The plywood doors of a small cupboard need their upright edges covered. The door is 18 mm thick. With the bands already on its top and bottom edges it is 344 mm high, and your band should hide the ends of those too.

Whatever thickness you choose comes off the plywood, because the finished door's width is fixed. Mind the hinges: a 35 mm bore is sunk into the door's rear with its centre 23.5 mm from the finished edge. The door closes inside a frame with a 2 mm gap, and fingers touch its front edge. Door and bands are lacquered together. Four go on each chest, 8,000 a year.

The hinge bore limits the thickness. Its rim lies 23.5 − 17.5 = 6 mm from the finished edge, so every millimetre of band is taken from the plywood that holds the cup. I make the band 2 mm thick, which leaves 4 mm of plywood there.

It is solid oak, so the front outer edge can have a 1.5 mm radius without cutting through to the core, as it would with veneer. The other edges are drawn square, and those left bare are broken by sanding.

The band is 18 mm wide and runs the full 344 mm, so it covers the ends of the top and bottom bands and the door's side shows one unbroken strip. It is moulded by the metre and cut square.

CAD program (FreeCAD, mm):

```python
"""Long door band, lying flat: x runs along the door's height, y = 0 is the door's front, z = 0 its finished edge."""

import FreeCAD as App
import Part
from FreeCAD import Vector

HEIGHT = 820
RISE = 70  # floor to case
BOARD = 18  # case and doors are oak-veneered plywood, the drawers' fronts solid oak
SPAN_Z = HEIGHT - RISE - BOARD
ROW = SPAN_Z / 4
OPEN_H = ROW - BOARD
BAND = 2  # oak band round the doors and on the sides' upper ends
EASE = 1.5  # edge radius of lippings, bands and fronts; other edges are broken by sanding and drawn square
GAP = 2  # round each front
FRONT_H = OPEN_H - 2 * GAP
DOOR_H = ROW + FRONT_H
length = DOOR_H

band = Part.makeBox(length, BOARD, BAND, Vector(-length / 2, 0, -BAND))
front_edges = [
    e for e in band.Edges
    if abs(e.CenterOfMass.y) < 1e-6 and abs(e.CenterOfMass.z) < 1e-6
]
band = band.makeFillet(EASE, front_edges)

result = band
Part.show(result)
```
